- One of four legs that hold a table deck above its wheels, so that a lower trolley can pass beneath.
- Upper neighbour: a table tube, 50 wide, its corners rounded to a radius of 10, with its underside 687 above the floor.
- Lower neighbour: a wheel plate, 50 wide and 130 along the track, with its top 297 above the floor. The single wheel under it lets the lower end tilt along the track.
- Sideways, the passing trolley runs 65 from the leg's centreline.
- Load: a 3 t stack and the table, about 8 kN on each leg.
- Along the track, the drive chain pulls on one wheel mount with up to 3.4 kN, 250 above the floor. At the ends of travel a buffer pushes on a wheel mount with about 4 kN, 255 above the floor.
- Indoors, painted with the table. 480 a year.

Weight is the small load: 8 kN on a tube section of 840 mm2 is about 10 MPa. The end buffer's push is the large one. It acts 432 below the upper joint and bends the leg along the track with 4 x 0.432 = 1.7 kN m.

So I stand a rectangular tube with its long side along the track. A section of 50 x 100 x 3 has a modulus of 21,300 mm3 that way, which gives about 80 MPa at the top in S235. The 50 side matches the tube above and the wheel plate below, so all three lie flush, and it leaves 40 beside the passing trolley.

The leg is sawn square to 390, the distance between its neighbours, and welded round both ends. At the top, its long sides stand under the table tube's rounded corners, over a gap that opens from 3 at the wall's inner face to 10 at its outer face. A plain fillet won't bridge that, so these two seams are filled in several runs, out to the leg's face. It has no holes or fittings; the saw cut is the only work on it.

The part in build123d (millimetres):

```python
"""Leg, upright along z, with its long side along y, the way of the track; z = 0 is its middle, 492 above the floor."""

from functools import cache
from build123d import *

TUBE_W = 50
TUBE_H = 100
TUBE_T = 3
PALLET_TOP = 400
UPPER_TOP = 790


def box_tube(w, h, t, length):
    """Rectangular hollow section along z, with outer corners of two walls' radius."""
    with BuildSketch() as section:
        RectangleRounded(w, h, 2 * t)
        RectangleRounded(w - 2 * t, h - 2 * t, t, mode=Mode.SUBTRACT)
    extrude(section.sketch, amount=length / 2, both=True)


LEG_L = UPPER_TOP - PALLET_TOP


@cache
def make_leg():
    with BuildPart() as leg:
        box_tube(TUBE_W, TUBE_H, TUBE_T, LEG_L)
    return leg.part


result = make_leg()
```
